This is the middle body of a 2 kW servo motor. It grips the stator, carries off its heat and joins two end shields. Datum: the motor's mounting face, z = 0, on the shaft axis.

- It spans z = 18 to 162. Spigots enter bores of 118 (front, 9 long) and 121 (rear, 7 long).
- Stator: z = 37 to 112, diameter 120.16 to 120.27, gripped up to 100 °C. A 5 x 6 pin at z = 66 on the connector side enters its notch.
- M6 x 25 screws at both ends: (56.5, 38), repeated every 90°; up to 17.4 mm enters.
- M8 mounting screws, heads 13 wide, pass the corners on a 145 circle.
- Connector side, z = 130: a 41 square pedestal with four M3 on a 29.4 square, a 14 mm lead outlet and an M4 earth screw.
- Outside: 130 square at most. Peak torque 28.65 N m.
- 20,000 a year.

The section is the same from end to end, so I extrude it in 6063-T6 and machine only the ends, fits, holes and connector seat. A cross, 129 over the flats with arms 86 wide, leaves the corners to the mounting screws: their heads clear the 130 mm barrel by 1 mm.

The four screw cores run through the profile and are tapped 20 deep at both ends. Hollows of 6.5 mm even out the wall, and 24 grooves add cooling surface.

The raw bore is 117 and is turned to 118, 120 and 121. The step at z = 37 stops the stator. The stator bore is 120 H7, so the stator is at least 0.12 tight at 20 °C, and about 0.02 is left at 100 °C. At 170 °C the bore opens by 0.41 mm, and the stator drops in over its pin.

The pedestal's seat is milled 0.3 deep and left bare for the earth, while the outside is painted.

The part in CadQuery (millimetres):

```python
"""Housing."""

from math import hypot
import cadquery as cq

LEAD_IN = 0.5  # chamfer of bores, spigots and seats
PITCH = {3: 0.5, 4: 0.7, 6: 1.0}  # ISO 261, coarse
HOUSING_FRONT = 18
HOUSING_REAR = 162
HOUSING_L = HOUSING_REAR - HOUSING_FRONT
TIE_AT = (56.5, 38)
TIE_M = 6
TIE_THREAD = 20
BODY, ARM, ARM_R, BARREL_D, BARREL_BLEND = 129, 86, 3.5, 130, 2
BAND, GROOVE_W, GROOVE_PITCH, GROOVE_DEPTHS, GROOVE_LIP_R = 44, 3.6, 5.2, (5, 5.5, 5), 0.7
POCKET_AT, POCKET_D = (54.5, -38), 6.5  # hollows that even out the extruded wall
FRONT_BORE, STATOR_BORE, REAR_BORE = 118, 120, 121
POWER_Z, POWER_SEAT, POWER_SEAT_R, POWER_SEAT_X = 130, (43, 47), 5, 64.2  # milled and left bare, for the earth
OUTLET_AT, OUTLET_D, EARTH_AT, EARTH_M = (-6, 0), 14, (6.5, 7.5), 4  # on that seat
PLATE_Z = 66
CORE_FRONT = 37
CORE_L = 75
CORE_REAR = CORE_FRONT + CORE_L
PIN_D = 5
PIN_FIT = 0.02
SHELL_HOLES = 29.4
SHELL_M = 3


def quarter_turns(point):
    x, y = point
    return [(x, y), (-y, x), (-x, -y), (y, -x)]


TIES = quarter_turns(TIE_AT)
POCKETS = quarter_turns(POCKET_AT)


def level(z):
    return cq.Workplane("XY", origin=(0, 0, z))


def cross():
    """The body's outline: four arms round a barrel, which leave the corners free for the mounting bolts."""
    barrel = (
        level(HOUSING_FRONT).circle(BARREL_D / 2).extrude(HOUSING_L)
        .intersect(level(HOUSING_FRONT).rect(STATOR_BORE, STATOR_BORE).extrude(HOUSING_L))
    )
    arms = level(HOUSING_FRONT).rect(BODY, ARM).extrude(HOUSING_L).edges("|Z").fillet(ARM_R)
    return (
        barrel.union(arms)
        .union(arms.rotate((0, 0, 0), (0, 0, 1), 90))
        .edges("|Z")
        .filter(lambda e: abs(hypot(e.Center().x, e.Center().y) - BARREL_D / 2) < 0.01)
        .fillet(BARREL_BLEND)
    )


def side_plane(x, z):
    """A seat on the connector side: its normal is +X, and its own x runs toward the rear."""
    return cq.Workplane(cq.Plane(origin=(x, 0, z), xDir=(0, 0, 1), normal=(1, 0, 0)))


def is_groove_lip(edge):
    x, y = abs(edge.Center().x), abs(edge.Center().y)
    return max(x, y) > BODY / 2 - 0.01 and min(x, y) < ARM / 2 - ARM_R - 1


HOUSING_TURNED = [(REAR_BORE / 2 + LEAD_IN, HOUSING_REAR), (REAR_BORE / 2, HOUSING_REAR - 2 * LEAD_IN), (REAR_BORE / 2, CORE_REAR + 3),
                  (STATOR_BORE / 2, CORE_REAR + 1), (STATOR_BORE / 2, CORE_FRONT), (FRONT_BORE / 2, CORE_FRONT),
                  (FRONT_BORE / 2, HOUSING_FRONT + 2 * LEAD_IN), (FRONT_BORE / 2 + LEAD_IN, HOUSING_FRONT)]


def housing_section():
    section = cross()
    for k, depth in enumerate(GROOVE_DEPTHS):
        offset_y = BAND / 2 + GROOVE_W / 2 + k * GROOVE_PITCH
        grooves = (
            level(HOUSING_FRONT)
            .rarray(BODY, 2 * offset_y, 2, 2).slot2D(2 * depth, GROOVE_W)
            .rarray(2 * offset_y, BODY, 2, 2).slot2D(2 * depth, GROOVE_W, 90)
            .extrude(HOUSING_L)
        )
        section = section.cut(grooves)
    section = section.edges("|Z").filter(is_groove_lip).fillet(GROOVE_LIP_R)
    hollows = (
        level(HOUSING_FRONT)
        .pushPoints(TIES).circle((TIE_M - PITCH[TIE_M]) / 2)
        .pushPoints(POCKETS).circle(POCKET_D / 2)
        .extrude(HOUSING_L)
    )
    return section.cut(hollows)


turned = (
    cq.Workplane("XZ")
    .polyline([*HOUSING_TURNED, (0, HOUSING_FRONT), (0, HOUSING_REAR)])
    .close()
    .revolve(360, (0, 0, 0), (0, 1, 0))
)
power_seat = (
    side_plane(POWER_SEAT_X, POWER_Z)
    .rect(*POWER_SEAT)
    .extrude(BODY / 2)
    .edges("|X")
    .fillet(POWER_SEAT_R)
)
side_holes = (
    side_plane(BODY / 2, POWER_Z)
    .rarray(SHELL_HOLES, SHELL_HOLES, 2, 2).circle(SHELL_M / 2)
    .pushPoints([OUTLET_AT]).circle(OUTLET_D / 2)
    .pushPoints([EARTH_AT]).circle(EARTH_M / 2)
    .pushPoints([(PLATE_Z - POWER_Z, 0)]).circle((PIN_D - PIN_FIT) / 2)
    .extrude(-BODY / 4)
)

housing = (
    housing_section()
    .cut(turned)
    .cut(level(HOUSING_FRONT).pushPoints(TIES).circle(TIE_M / 2).extrude(TIE_THREAD))
    .cut(level(HOUSING_REAR).pushPoints(TIES).circle(TIE_M / 2).extrude(-TIE_THREAD))
    .cut(power_seat)
    .cut(side_holes)
)

result = housing
```
